A guiding arm swings on two pivots outside a gantry's columns, and this piece joins the arm to one pivot's bearing. Datum: the pivot axis, and the gantry's middle plane.

The column's outer face is 415 mm from the middle plane. A bearing housing, 60 mm square and 16 mm thick, bolts on with its inner face at 435 mm. It takes four M6 × 25 screws on a 44 mm square. Its spherical bearing, centred at 441 mm, has a 35 mm outer ring that is open toward you and needs retaining. The pin's 26 mm collar passes through to the bearing. The arm's cross member, 50 mm square, is welded to your inner side, centred 165 mm from the pivot.

Loads: 1.5 kN along the arm, and 1.1 kN sideways, which one bearing may take alone. Small swings, indoors, 12 a year.

Sideways load decides the thickness. The bearing can't hold a moment, so 1.1 kN acts on the 140 mm between the pivot and the cross member: 154 N m. The 1.5 kN along the arm acts at the bearing's centre, 13.5 mm outside the plate's middle, and adds 20 N m. On a section of 70 × 15 mm the two make 66 MPa, well within S235 for a single peak. A 15 mm plate also leaves 5 mm to the column and gives the M6 screws 9 mm of thread, so no nuts are needed in that gap.

Years of swaying ask for that thickness. The sideways load reverses, and the highest stress lies at the cross member's weld. The toe of such a weld bears a range of about 70 MPa for two million cycles. A 10 mm plate would stand a single peak, at 146 MPa, but with a range of 292 MPa it would last only about 28,000 full reversals. At 15 mm the range is 133 MPa, which gives about 290,000, so the weld still needs a look for cracks at each service. The plate's inner side lies 420 mm from the middle plane, so the cross member's designer is asked to make that tube 840 mm long, 5 mm shorter at each end than a 10 mm plate would need.

The central hole is 31 mm. It clears the 26 mm collar, yet covers the 35 mm bearing ring by 2 mm all round, so the plate itself keeps the bearing in.

The plate reaches 200 mm from the pivot, 10 mm past the cross member, which leaves a seat for the weld. It is laser cut, then drilled and tapped. Filing takes off the sharp edges, as it moves beside the column within reach of hands.

CAD program (build123d, mm):

```python
"""Arm cheek. Origin: on the pivot axis at half the plate's thickness, 427.5 mm from the gantry's middle plane; x runs toward the cross member."""

from build123d import *

ARM_CHEEK_T = 15  # for the life of the cross member's weld
ARM_CHEEK_W = 70
ARM_CHEEK_L = 200
HOUSING_LIP_D = 31
HOUSING_BOLTS = 44


def rounded_outline(corners):
    """A face through corners (u, v, radius)."""
    with BuildSketch() as outline:
        Polygon(*[c[:2] for c in corners], align=None)
        for u, v, radius in corners:
            if radius:
                fillet(outline.vertices().sort_by_distance((u, v, 0))[0], radius)
    face = outline.face()
    return face if face.normal_at().Z > 0 else -face


def oblong(w, h, r=0, at=(0, 0)):
    return [(at[0] + u * w / 2, at[1] + v * h / 2, r) for u, v in ((-1, -1), (1, -1), (1, 1), (-1, 1))]


def grid(w, h, at=(0, 0)):
    return [c[:2] for c in oblong(w, h, 0, at)]


def plate(corners, thickness, holes=()):
    """A flat piece about its middle plane, with holes (u, v, d)."""
    with BuildPart() as part:
        with BuildSketch():
            add(rounded_outline(corners))
            for u, v, d in holes:
                with Locations((u, v)):
                    Circle(d / 2, mode=Mode.SUBTRACT)
        extrude(amount=thickness / 2, both=True)
    return part.part


half = ARM_CHEEK_W / 2

result = plate([(-half, -half, 8), (ARM_CHEEK_L, -half, 4), (ARM_CHEEK_L, half, 4), (-half, half, 8)], ARM_CHEEK_T, [(0, 0, HOUSING_LIP_D), *[(*p, 6) for p in grid(HOUSING_BOLTS, HOUSING_BOLTS)]])
```
